Leads enter a servo motor through a window in its housing, right above a brake armature that turns at 3,000 rpm. Your part protects them from the metal edges and from the armature.

Zero is the housing's milled top, in the middle of the window; rearward and up are positive. The window is 30 wide and 28 long, corners 5.5, and the wall reaches 11.2 down at its sides. A connector base 10 thick lies on top with the same opening, which a bay 19 wide for the earth screw lengthens by 11 at the back; it can be recessed underneath by 1.35 to hold you.

The armature is 96 across, its top at -21.5, from -0.3 to 4.7 lengthwise. Three 4 mm phase leads and two thin ones come from in front of it, where they are laced to the winding head. Two brake leads go to a plug 7 x 4, centred at 8.5 and rising to -4.5. The air is hot, and the material should not feed a fire. 3,000 a year.

Thin walls, rounded edges and insulation in one piece mean a moulding. Glass-filled PA6, a V0 grade, stands the heat and does not feed a fire.

The sleeve fits the window with 0.3 of play. It reaches 12 down, past the deepest edge of the wall, and 11 up, which is 1 above the base. At 9 up it would end 1 short of the base's top edge, and leave that edge bare beside the leads. Its wall is 1.5 at the middle and thins with 0.7° of draft each way, so the tool can part under the rim. The rim is 1.2 thick and lies loose in the 1.35 recess, so it never holds the base off its seat. The inner mouths are rounded by 0.8 for the leads.

Two webs, 1.8 thick, cross the sleeve 2.9 before and behind its middle. They hang down to -18.5, which is 3 above the armature. The winding's leads pass in front of them and the brake's behind, where about 8 of length is left for the plug. The slot between the webs is 4 wide and lies straight above the armature; open at the top, it would let a slack brake lead drop in. So a roof 1 thick joins the webs from wall to wall, flush with their tops.

CAD program (build123d, mm):

```python
"""Lead bush. Keeps the leads off the edges of housing and base, between which its rim lies.
Its fences keep them off the turning armature: those of the winding pass in front, and the brake's behind.
Z is up from the housing's milled top, and Y rearward from a point 4 behind the window's middle"""

from build123d import *

FRAME = 140
ARMATURE_D = 96
RIB_DRAFT = 0.7
BOX_AT = 283
BASE_SEAT_DEEP = 0.5
WINDOW_WIDE, WINDOW_LONG, WINDOW_Y, WINDOW_R = 30, 28, -4, 5.5
BUSH_PLAY = 0.3
BUSH_WALL = 1.5
BUSH_RIM = 1.5
BUSH_RIM_THICK = 1.2
BUSH_UP = 11  # 1 above the connector base, whose top edge it covers
BUSH_DOWN = 12
FENCE_THICK, FENCE_SPAN, FENCE_UP, FENCE_GAP, FENCE_R = 1.8, 5.8, 1, 3, 0.5  # two webs across the bush, which end this gap above the brake's armature, and a roof over the slot between them
HOUSING_TOP = Plane(origin=(0, FRAME / 2 - BASE_SEAT_DEEP, BOX_AT), x_dir=(-1, 0, 0), z_dir=(0, 1, 0))


def window(grow):
    with BuildSketch() as sketch:
        with Locations((0, WINDOW_Y)):
            RectangleRounded(WINDOW_WIDE + 2 * grow, WINDOW_LONG + 2 * grow, WINDOW_R + grow)
    return sketch.sketch


def lead_fence():
    """Two webs from wall to wall of the bush, which hang down toward the armature's rim.
    A roof joins them, so that no lead drops in between"""
    with BuildPart() as fence:
        with BuildSketch():  # roof
            Rectangle(WINDOW_WIDE - 2 * BUSH_PLAY, FENCE_SPAN + FENCE_THICK)
        extrude(amount=FENCE_UP, taper=RIB_DRAFT)
        with BuildSketch():  # webs
            with GridLocations(0, FENCE_SPAN, 1, 2):
                Rectangle(WINDOW_WIDE - 2 * BUSH_PLAY, FENCE_THICK)
        extrude(amount=ARMATURE_D / 2 + FENCE_GAP - HOUSING_TOP.origin.Y, taper=RIB_DRAFT)
        levels = fence.edges().filter_by(Axis.X).group_by(Axis.Z)
        fillet(levels[0] + levels[-1], FENCE_R)
    return fence.part


with BuildPart() as bush:
    extrude(window(BUSH_RIM - BUSH_PLAY), BUSH_RIM_THICK)
    for reach in (BUSH_UP, -BUSH_DOWN):
        extrude(window(-BUSH_PLAY), reach, taper=RIB_DRAFT)
        extrude(window(-BUSH_PLAY - BUSH_WALL), reach, taper=-RIB_DRAFT, mode=Mode.SUBTRACT)
    ends = bush.faces().filter_by(Plane.XY).sort_by(Axis.Z)
    fillet([edge for face in (ends[0], ends[-1]) for edge in face.inner_wires()[0].edges()], 0.8)
    with Locations((0, WINDOW_Y)):
        add(lead_fence())

result = bush.part
```
